A battery door on the side of an outdoor robot must keep out strong water jets, and it is opened at every battery change. The flat door, 324 by 147 mm with 10 mm corners, covers an opening of 284 by 107 mm with 6 mm corners, both centred on the same point. Ten metal stops, 10 mm across, hold the door 2 mm off the wall; from that centre they stand at ±34 and ±124 across by ±63.5 up, and at ±152 across on the middle line. What is wanted is the seal for this gap, 120 a year.

The stops fix the gap, so the seal's free thickness decides its squeeze. Closed-cell EPDM foam 3 mm thick is pressed to 2 mm, by a third. That takes up small waves in the painted sheet, yet needs little force from a thin door whose screws stand up to 90 mm apart. Closed cells don't soak up water, and EPDM stands sun and weather.

The ring fills the whole 20 mm band between the opening and the door's edge. It needs that width, because the stops pass through the middle of it. Their holes are 10.4 mm, which leaves 4.8 mm of foam on each side, so an unbroken line of foam runs inside every screw.

It is one flat piece cut from sheet. A ring without joints has no corner that could open.

The part in CadQuery (millimetres):

```python
"""Door gasket, drawn in its place on the robot: x runs forward, y to the left and z up from the ground.
The opening's centre lies at x = 0, z = 144.5, and the wall's outer face at y = 235."""

import cadquery as cq

BOTH = (1, -1)

BAY_SIDE = 235
GASKET_T, LID_STOP_D = 3, 10  # foam, squeezed by a third
DOOR, DOORWAY, DOOR_Z = (324, 147), (284, 107), 144.5  # in the robot's left side
SKIRT_X = 79
DOOR_ROWS, DOOR_PITCH = [s * (DOOR[1] + DOORWAY[1]) / 4 for s in BOTH], 90  # from the opening's centre
DOOR_SEATS = ([(a * SKIRT_X + b * DOOR_PITCH / 2, z) for z in DOOR_ROWS for a in BOTH for b in BOTH]
              + [(a * (DOOR[0] + DOORWAY[0]) / 4, 0) for a in BOTH])

wall = cq.Workplane("XZ", origin=(0, BAY_SIDE, DOOR_Z))

doorway = wall.rect(*DOORWAY).extrude(-GASKET_T).edges("|Y").fillet(6)
holes = wall.pushPoints(DOOR_SEATS).circle((LID_STOP_D + 0.4) / 2).extrude(-GASKET_T)

result = (
    wall.rect(*DOOR)
    .extrude(-GASKET_T)
    .edges("|Y")
    .fillet(10)
    .cut(doorway)
    .cut(holes)
)
```
